Two crank shafts raise the deck of a carrying robot. Each end runs in a bearing whose support also has to move, because the drive chain wears. 1200 a year.

Datum: the shaft's axis, 30 mm above a flat steel bed.
- Sealed bearing 6004 (20 × 42 × 12), put in from the crank's side. The shaft is 25 mm thick inboard of it.
- The crank turns 1 mm outside the support's outer face, and the bed is open from that face outward.
- M6 threads in the bed, 82 mm apart along the chain, 8.5 mm inboard of the outer face and centred 2 mm outward of the shaft's nominal axis.
- Adjustment along the bed: 1 mm inward to 5 mm outward, then locked.
- An M6 set screw pushes the inner end, 9 mm above the bed. The lug that holds it stands 53 mm from the shaft's nominal axis.
- Radial load up to 2.2 kN, from the crank's weight load and the chain's pull with the payload off centre.

A catalogue bearing unit would bring its own shaft height, so I mill the block from 6061 plate. The load is light for it: 2.2 kN on a 42 × 12 mm seat is 4.4 MPa.

The block is 17 mm thick: 12 for the bearing and a 5 mm lip behind it, bored to 37 mm, which stops the outer ring and lets the 25 mm shaft through. The seat is bored to 41.98 mm for a light press fit and has a small lead-in. Around it the wall is 6 mm.

Two feet, 14 mm high, reach out to 50 mm on each side, 3 mm short of the lug. Their slots lie along the chain and are 6 mm longer than they are wide, which gives the whole adjustment. The slots start 35 mm from the axis, clear of the bearing housing. The inner foot's end face is flat where the set screw pushes. Anodising finishes the block, with the bearing seat masked: a coat of 10 µm would close the bore by about 10 µm and tighten the fit.

The part in CadQuery (millimetres):

```python
"""Pillow block. About the shaft, which lies along z; y is up, and x runs along the chain.
The bearing goes in from the outer face, z = 0. BED_Z and SHAFT_Z are heights above the floor."""

import cadquery as cq

CLEAR = {3: 3.4, 4: 4.5, 5: 5.5, 6: 6.6, 8: 9}
SIDES = (1, -1)  # right, then left

BED_Z = 156
SHAFT_Z = 186
TAKE_UP = (-1, 5)  # each shaft slides outward in the slots of its blocks: 12 of chain, or 2 % of wear
SLIDE_L = TAKE_UP[1] - TAKE_UP[0]
BLOCK_T = 17
BLOCK_L = 100
BLOCK_FEET = 82
BLOCK_FOOT_H = 14


def mirrored(half):
    """The corners of a whole outline from those of its right half."""
    return half + [(-x, y) for x, y in reversed(half)]


BEARING_D = 42
BEARING_W = 12
BLOCK_BORE = 37
BEARING_SEAT = BEARING_D - 0.02  # N7


def block_body():
    foot, half = BED_Z - SHAFT_Z, BLOCK_L / 2
    return (
        cq.Workplane("XY")
        .polyline(mirrored([(half, foot), (half, foot + BLOCK_FOOT_H), (27, foot + BLOCK_FOOT_H), (27, 27)]))
        .close()
        .extrude(-BLOCK_T)
        .edges("|Z")
        .filter(lambda e: abs(e.Center().x) < 30 and e.Center().y < 0)
        .fillet(5)
        .edges("|Z and (<X or >X)")
        .fillet(1)
        .edges("|Z and >Y")
        .fillet(25)
    )


def block_slots():
    return (
        cq.Workplane("XZ")
        .pushPoints([(side * BLOCK_FEET / 2, -BLOCK_T / 2) for side in SIDES])
        .slot2D(SLIDE_L + CLEAR[6], CLEAR[6])
        .extrude(SHAFT_Z - BED_Z)
    )


result = (
    block_body()
    .faces(">Z")
    .workplane(origin=(0, 0, 0))
    .cboreHole(BLOCK_BORE, BEARING_SEAT, BEARING_W)
    .edges(cq.selectors.NearestToPointSelector((0, 0, 0)))
    .chamfer(0.5)
    .cut(block_slots())
)
```
